Two wrist axes of a robot each have a three-stage spur gear train in oil. This is the large wheel of the first, fastest stage.

Requirements, with lengths from the end of the wheel's shaft:

- Driving pinion: module 1.25, 17 teeth, 20°, profile shift +0.3, hardened, at a fixed centre distance of 75 mm. Its teeth lie from 20 to 39 mm.
- Ratio about 6:1, with 0.10 mm of backlash, half of it already taken on the pinion.
- Shaft seat: 30.04 mm across from 15 to 44 mm, ending at a 34 mm shoulder. A key 8 × 7 × 18 is centred at 33 mm. A bearing fills the first 15 mm.
- Another pinion, 70.4 mm across, turns 107.5 mm from the shaft at the same level.
- Torque on this shaft: 170 Nm at peak, both ways, at up to 600 rpm.
- Quantity: 3,000 a year.

Centre distance and module fix the sum of the teeth: 2 × 75 / 1.25 = 120, so this wheel has 103 and the ratio is 6.06. The pinion's shift of +0.3 is answered by −0.3 here, which keeps the centres at 75 mm. The tips are then 130.5 mm across and pass the neighbouring pinion with 7 mm to spare.

The teeth are 16 mm wide, from 22 to 38 mm along the shaft, so the pinion overlaps them at both ends. A 50 mm hub fills the last 6 mm to the shoulder.

The 30 mm bore is shrunk onto the seat with 0.04 mm of interference. That gives about 130 MPa under the toothed part and holds some 350 Nm at a friction of 0.12, twice the peak. The keyway is a second safeguard.

The blank is turned, broached and hobbed from 16MnCr5, then case-hardened to match the pinion. The bore is ground afterwards, and from it the tooth flanks, since hardening distorts both and the fixed centres leave only 0.10 mm of backlash to absorb it. The hob leaves stock on the flanks for this; the program draws them at their ground size. Teeth are thinned by 0.05 mm for this wheel's half of the backlash.

CAD program (CadQuery, mm):

```python
"""Lay wheel. z = 0 is its toothed face, 22 mm from the end of the shaft; z points toward the shaft's shoulder."""

import math
import cadquery as cq


def polar(r, angle):
    return r * math.cos(math.radians(angle)), r * math.sin(math.radians(angle))


class Gear:
    def __init__(self, module, teeth, shift, backlash, start, end):
        self.module, self.teeth, self.shift = module, teeth, shift
        self.backlash, self.start, self.end = backlash, start, end


LAY_KEY = (8, 7, 18)
LAY_WHEEL = Gear(1.25, 103, -0.3, 0.05, 0, 16)


def tip(gear):
    return gear.module * (gear.teeth + 2 + 2 * gear.shift), gear.start, gear.end


LAY_WHEEL_STEPS, LAY_WHEEL_BORE, LAY_KEYWAY = [tip(LAY_WHEEL), (50, LAY_WHEEL.end, 22)], (30, 0, 22), 18.3


def turned(steps, bore, edge=0.5):
    """A wheel with a boss, bored through, with a chamfer on each edge that stands out."""
    (rim, start, face), (boss, _, end) = steps
    rim, boss, hole = rim / 2, boss / 2, bore[0] / 2
    profile = [
        (rim - edge, start),
        (rim, start + edge),
        (rim, face - edge),
        (rim - edge, face),
        (boss, face),
        (boss, end - edge),
        (boss - edge, end),
        (hole + edge, end),
        (hole, end - edge),
        (hole, start + edge),
        (hole + edge, start),
    ]
    # The half turn puts the seam in a gap between teeth
    return (
        cq.Workplane("XZ")
        .polyline(profile)
        .close()
        .revolve(360, (0, 0, 0), (0, 1, 0))
        .rotate((0, 0, 0), (0, 0, 1), 180)
    )


def teeth(gear):
    """Involute gaps, 20 degrees, with a tooth on +x."""
    pitch, alpha = gear.module * gear.teeth / 2, math.radians(20)
    base, root, outside = pitch * math.cos(alpha), pitch + gear.module * (gear.shift - 1.25), tip(gear)[0] / 2 + 0.2

    def half_gap(r):
        a = math.acos(base / r)
        thick = gear.module * (math.pi / 2 + 2 * gear.shift * math.tan(alpha)) - gear.backlash
        return math.degrees(math.pi / gear.teeth - thick / pitch / 2 - math.tan(alpha) + alpha + math.tan(a) - a)

    middle = 180 / gear.teeth
    radii = [root + (outside - root) * (k / 5) ** 1.5 for k in range(6)]
    right, left = [[polar(r, middle + side * half_gap(r)) for r in radii] for side in (-1, 1)]
    gap = (
        cq.Workplane("XY", origin=(0, 0, gear.start))
        .moveTo(*right[0])
        .spline(right[1:], includeCurrent=True)
        .lineTo(*polar(outside + 1, middle))
        .lineTo(*left[-1])
        .spline(left[-2::-1], includeCurrent=True)
        .close()
        .extrude(gear.end - gear.start)
        .val()
    )
    return cq.Workplane("XY").polarArray(0, 0, 360, gear.teeth).eachpoint(lambda loc: gap.moved(loc))


def keyway(width, to, length):
    return cq.Workplane("XY").box(to, width, length, centered=(False, True, False))


steps = LAY_WHEEL_STEPS
bore = LAY_WHEEL_BORE
gear = LAY_WHEEL
key = LAY_KEY
to = LAY_KEYWAY

result = turned(steps, bore).cut(keyway(key[0], to, bore[2])).cut(teeth(gear))
```
